- Carries the lift motor of a robot arm and lets its belt be tensioned.
- Zero: the motor's axis, on top of the 12 mm aluminium deck that this part lies on. The belt pulls toward +x.
- Motor, hanging from below through a window 66 wide: pilot 50 × 3; flange 7 thick with four clearance holes for M5 on a 70 circle, at 45°. It weighs 1.6 kg.
- Deck: M5 threads at (±26, ±41.5). It has an upright edge at x = −46, 40 wide, to push against.
- Adjustment: 3 mm either way.
- A pulley flange of 50 mm turns 7 mm above the deck.
- Belt load: about 230 N.
- Under a cover, indoors. 400 a year.

The turning flange leaves less than 7 of height, and the motor's screws must find their thread in that. In 6 mm of steel an M5 gets a full diameter of thread, which is enough; in aluminium it would be short. So the plate is milled from S235, 6 thick, and stays 1 below the flange.

The body is 72 × 98 and spans the 66 window, with four slots for M5 that give 3 of travel each way. A bore of 50 takes the motor's pilot.

A tail 24 wide runs back to a lug, 8 thick, that drops 12 below the plate. An M5 thread in it lies 6 down, at half the deck's thickness. A screw there pushes on the deck's edge and draws the motor away from the belt. The lug stands 8 behind that edge, so 5 remains at the end of travel. Seen from above, the screw lies on the belt's centreline, so the plate isn't turned askew.

The model, in build123d:

```python
"""J3 motor plate. A slotted plate with a lug for the screw that tensions the J3 belt."""

import math
from build123d import *

CLEAR = {3: 3.4, 4: 4.5, 5: 5.5, 6: 6.6, 8: 9, 14: 15.5}
LEAD_IN = 0.5
SMALL_MOTOR = dict(frame=60, pilot=50, circle=70, screw=5, shaft=14, reach=30, key=(5, 10, 28), drum=30, sockets=(62, 48))
SLIDE_BODY, SLIDE_CORNER, SLIDE_SCREWS, SLIDE_TRAVEL = (72, 98), 8, (52, 83), 3
SLIDE_TAIL = 24
LUG_FROM = 54
LUG = 8
LUG_DROP = 12
JACK_LEVEL = -6
MOTOR_PLATE = 6
DOWN = (Align.CENTER, Align.CENTER, Align.MAX)
FLIP = Rot(180, 0, 0)
CUT = Mode.SUBTRACT


def polar(radius, degrees, x=0, y=0):
    return x + radius * math.cos(math.radians(degrees)), y + radius * math.sin(math.radians(degrees))


def bolt_circle(count, diameter, x=0):
    """Evenly spaced points, the first half a step off the X axis."""
    return [polar(diameter / 2, (k + 0.5) * 360 / count, x) for k in range(count)]


def corners(size, x=0, y=0):
    return [(x + u * size[0] / 2, y + v * size[1] / 2) for u in (-1, 1) for v in (-1, 1)]


def above(z, points):
    """Places for holes and screws that enter a face from above."""
    return [Pos(x, y, z) for x, y in points]


def below(z, points):
    return [Pos(x, y, z) * FLIP for x, y in points]


def runs(circles):
    """The straight runs of a string laid anticlockwise round circles (x, y, radius); a negative radius is a hollow corner."""
    lines = []
    for (ax, ay, ar), (bx, by, br) in zip(circles, circles[1:] + circles[:1]):
        out = math.degrees(math.atan2(by - ay, bx - ax) - math.acos((ar - br) / math.hypot(bx - ax, by - ay)))
        lines.append((polar(ar, out, ax, ay), polar(br, out, bx, by)))
    return lines


def outline(circles, inset=0, z=0):
    """The face inside that string, at height z."""
    lines, edges = runs([(x, y, r - inset) for x, y, r in circles]), []
    for (a, b), (c, _) in zip(lines, lines[1:] + lines[:1]):
        edges += [Edge.make_line(a, b), Edge.make_tangent_arc(b, Vector(b) - Vector(a), c)]
    return Pos(0, 0, z) * Face(Wire(edges))


def box_plan(x0, x1, half_width, radius):
    y = half_width - radius
    return [(x0 + radius, -y, radius), (x1 - radius, -y, radius), (x1 - radius, y, radius), (x0 + radius, y, radius)]


def section(points):
    """The half section (radius, z) of a round piece."""
    return Face(Wire.make_polygon([(r, 0, z) for r, z in points]))


def seat(diameter, depth):
    """A bore with a lead-in, into the face at the present place."""
    r = diameter / 2
    add(Solid.revolve(section([(0, 0), (0, -depth), (r, -depth), (r, -LEAD_IN), (r + LEAD_IN, 0)]), 360, Axis.Z), mode=CUT)


def bored(diameter, depth):
    Cylinder(diameter / 2, depth, align=DOWN, mode=CUT)


SLIDE_PLAN = [(-LUG_FROM - LUG + 3, 3 - SLIDE_TAIL / 2, 3), (-SLIDE_BODY[0] / 2 - 6.5, -SLIDE_TAIL / 2 - 6.5, -6.5)]
SLIDE_PLAN += box_plan(-SLIDE_BODY[0] / 2, SLIDE_BODY[0] / 2, SLIDE_BODY[1] / 2, SLIDE_CORNER) + [(x, -y, r) for x, y, r in SLIDE_PLAN[::-1]]
JACK_PLACE = Pos(-LUG_FROM - LUG, 0, JACK_LEVEL) * Rot(0, -90, 0)


def slotted(plan):
    with BuildSketch() as plate:
        add(outline(plan))
        with Locations(corners(SLIDE_SCREWS)):
            SlotCenterToCenter(2 * SLIDE_TRAVEL, CLEAR[5], mode=CUT)
    return plate.sketch


with BuildPart() as plate:
    extrude(slotted(SLIDE_PLAN), MOTOR_PLATE)
    with BuildSketch():
        add(outline(SLIDE_PLAN))
        split(bisect_by=Plane.YZ.offset(-LUG_FROM), keep=Keep.BOTTOM)
    extrude(amount=-LUG_DROP)
    with Locations(JACK_PLACE):
        bored(5, LUG)
    with Locations(below(0, [(0, 0)])):
        seat(SMALL_MOTOR["pilot"], MOTOR_PLATE)
    with Locations(above(MOTOR_PLATE, bolt_circle(4, SMALL_MOTOR["circle"]))):
        bored(SMALL_MOTOR["screw"], MOTOR_PLATE)

result = plate.part
```
